- Covers a capacitor's screw drive, carries its thrust bearing and stops the nut at the top of travel.
- Datum: the shoulder it seats on, z = 0. Above it come a relief groove 2 mm wide and an M22 x 1 male thread from z = 2 to z = 5.5.
- The drive nut, 18 mm across corners, moves up inside and must stop with its top face at z = 29.3.
- Above that sits a thrust bearing, 12 mm across and 4 mm high, with a shaft foot 11.4 mm across and 1.3 mm thick on top, flush with the housing's end. The screw's journal is 4.97 mm. Below the journal the screw has a collar, 8 mm across and 1 mm thick, with its top at z = 29; a recess in the nut clears it. Screw and bearing need about 0.1 mm a side to line up with the nut.
- 100 N on the bearing in running; 600 N on the housing at either end stop.
- Air must get in and out, and grease must reach the screw.
- It passes through a 28 mm hole in a bracket.
- In cabinet air, up to 125 °C.
- 2,000 a year.

Nothing here sees vacuum or the furnace, so 6061 aluminium is enough: light, and quick to turn. The outside is 25.4 mm, which passes the bracket with 1.3 mm a side.

The mouth is threaded M22 x 1 for 7 mm, and a 21 mm bore clears the nut by 1.5 mm. It ends at z = 29.3, so its ceiling is the stop. A 2 mm floor separates it from the bearing's seat. At the upper stop the nut pushes up on this floor while the bearing pushes down. At the lower stop the screw's 8 mm collar lifts it with 600 N, and the shear round the collar is 600 / 50 = 12 MPa. Bending is higher: if the floor merely rested at the edge of the 12.2 mm seat, it would carry 300 x 1.8 = 540 N mm across a diameter, on a section modulus of 7 x 2² / 6 = 4.7 mm³, which is 115 MPa on average. 6061-T6 yields above 200 MPa at 125 °C.

The seat and the 5.2 mm journal hole leave the asked float. Seat depth is 4 + 1.3 = 5.3 mm, which makes the height 36.6 mm. A 3.3 mm side hole at z = 13.5 serves air and grease. The outside is painted with the seats masked.

The part in FreeCAD (millimetres):

```python
"""Screw housing."""

import FreeCAD as App
import Part
from FreeCAD import Vector
import math

EDGE = 0.3  # broken edges and lead-ins
BASE_H = 3.5
LOWER_H = 16.2
UPPER_H = 39.3
CERAMIC_H = 32
FOIL = 0.1  # braze at each end of the capacitor's ceramic
FLANGE_T = 1.5
COLLAR_H = 2.6
RIM_THREAD, RIM_H = 22, 5.5  # M22 x 1 for the screw housing
WELL_DEPTH = 0.5
PITCH = 0.75
TURNS = 22
TURNS_OUT = 13  # the setting drawn, counted from the nut's lower stop
GUIDE_LIP = 1
STOP_NUT_H = 3
PRESET = 0.8
NUT_HEAD = 3
JOURNAL_D = 5
FLOAT = 0.2  # round journal and bearing, so that the screw lines up with its nut
BEARING_D = 12
SEAT_FLOOR = 2  # under the bearing
HOOD_D, HOOD_H, HOOD_R = 25.4, 36.6, 2.5  # the screw housing
HOOD_BORE, HOOD_TAPPED = 21, 7
VENT_D, VENT_Z, VENT_ANGLE = 3.3, 13.5, -38
STROKE = PITCH * TURNS
LIFT = PITCH * TURNS_OUT
Z_CERAMIC = BASE_H + LOWER_H + FOIL
Z_UPPER = Z_CERAMIC + CERAMIC_H + FOIL
Z_FLANGE = Z_UPPER + UPPER_H
Z_COLLAR = Z_FLANGE + FLANGE_T
Z_HOOD = Z_COLLAR + COLLAR_H
Z_GUIDE = Z_HOOD + RIM_H - WELL_DEPTH
Z_STOP_NUT = Z_GUIDE + GUIDE_LIP + LIFT
Z_NUT = Z_STOP_NUT + STOP_NUT_H + PRESET
Z_CEILING = Z_NUT + NUT_HEAD + STROKE - LIFT
HOOD_DEPTH = Z_CEILING - Z_HOOD


def boss(d, z0, z1):
    """A cylinder on the axis of the part."""
    return Part.makeCylinder(d / 2, z1 - z0, Vector(0, 0, z0))


def rims(part, *places):
    """The round edges at each (diameter, height)."""
    rounds = [e for e in part.Edges if isinstance(e.Curve, Part.Circle)]
    return [e for e in rounds for d, z in places
            if abs(2 * e.Curve.Radius - d) < 0.1 and abs(e.Curve.Center.z - z) < 0.01]


hood = boss(HOOD_D, 0, HOOD_H)
hood = hood.makeFillet(HOOD_R, rims(hood, (HOOD_D, HOOD_H)))
hood = hood.makeChamfer(EDGE, rims(hood, (HOOD_D, 0)))
hood = hood.cut(boss(HOOD_BORE, 0, HOOD_DEPTH))
hood = hood.cut(boss(RIM_THREAD, 0, HOOD_TAPPED))
hood = hood.cut(boss(BEARING_D + FLOAT, HOOD_DEPTH + SEAT_FLOOR, HOOD_H))
hood = hood.cut(boss(JOURNAL_D + FLOAT, 0, HOOD_H))
angle = math.radians(VENT_ANGLE)
vent = Part.makeCylinder(VENT_D / 2, HOOD_D, Vector(0, 0, VENT_Z),
                         Vector(math.cos(angle), math.sin(angle), 0))  # vent and oil hole
hood = hood.cut(vent)

result = hood.removeSplitter()
Part.show(result)
```
